In a robot's wrist, a short cross shaft with a gear on each end has to be built up with its bearings on the bench and then slid into a cast housing as a unit. The housing has a 45 mm bore, 37.5 mm deep, whose outer face lies in a recess 56 mm across. The 52 mm pinion begins 4.5 mm outside that face. The shaft runs in two 15 x 35 x 11 ball bearings, kept 14 mm apart by its own shoulder, at up to 4,730 rpm in grease, with under 500 N on each gear. The unit's depth must be adjustable by 0.9 mm to set the gears' backlash. We need 1,500 a year of the piece that holds the bearings.

Backlash is set by moving the whole unit, so the piece needs a collar that shims can go under. The collar is 54 mm across, 1 mm clear of the recess all round, and 2 mm thick. With a 0.5 mm shim it ends 2 mm short of the pinion.

C45 turned from bar gives the body, 44.96 mm outside and 36 long with the collar. The 0.04 mm of play lets it slide in and out while shims are tried; retaining compound then fixes it without squeezing the bearings, as a press fit would.

Each end has a seat 0.012 mm under the bearing's 35 mm, with 5 mm of wall round it. Between them a 30 mm bore leaves a rib 13.7 mm wide. The shaft's shoulder is 14, so one bearing takes thrust against the rib and the other keeps 0.3 mm of room and can't be jammed.

The model, in OpenSCAD:

```openscad
// Bearing sleeve. z = 0 is its inner end and the collar is at the top; with a 0.5 mm shim the housing's outer face lies at z = 33.5.

$fn = 96;

SLIP = 0.04;
LEAD_IN = 0.5;
SEAT = 0.012;
FLOAT = 0.3;
// a turned piece: [diameter, up to z] steps from z = 0
CARTRIDGE_BORE = [[35 - SEAT, 11], [30, 25 - FLOAT], [35 - SEAT, 36]];
SLEEVE_D = 45;
SLEEVE = [[SLEEVE_D - SLIP, 34], [54, 36]];  // shimmed dry, then set in retaining compound, which leaves its bearings their play

// True where step k has an outer corner towards its neighbour n.
function free(rows, k, n, way) =
    n < 0 || n >= len(rows) || (rows[n][0] - rows[k][0]) / way > 2.5;

// The [r, z] line of turned steps, with a lead-in on every outer corner.
function steps(rows, inward) =
    let (way = inward ? LEAD_IN : -LEAD_IN)
    [
        for (k = [0 : len(rows) - 1])
            let (
                r = rows[k][0] / 2,
                begin = k > 0 ? rows[k - 1][1] : 0,
                end = rows[k][1]
            )
            each concat(
                free(rows, k, k - 1, way) ? [[r + way, begin], [r, begin + LEAD_IN]] : [[r, begin]],
                free(rows, k, k + 1, way) ? [[r, end - LEAD_IN], [r + way, end]] : [[r, end]]
            )
    ];

function reversed(line) = [for (i = [len(line) - 1 : -1 : 0]) line[i]];

// A piece turned about z, from its outer and inner steps.
module turned(outside, inside) {
    rotate_extrude()
        polygon(concat(steps(outside, false), reversed(steps(inside, true))));
}

turned(SLEEVE, CARTRIDGE_BORE);
```
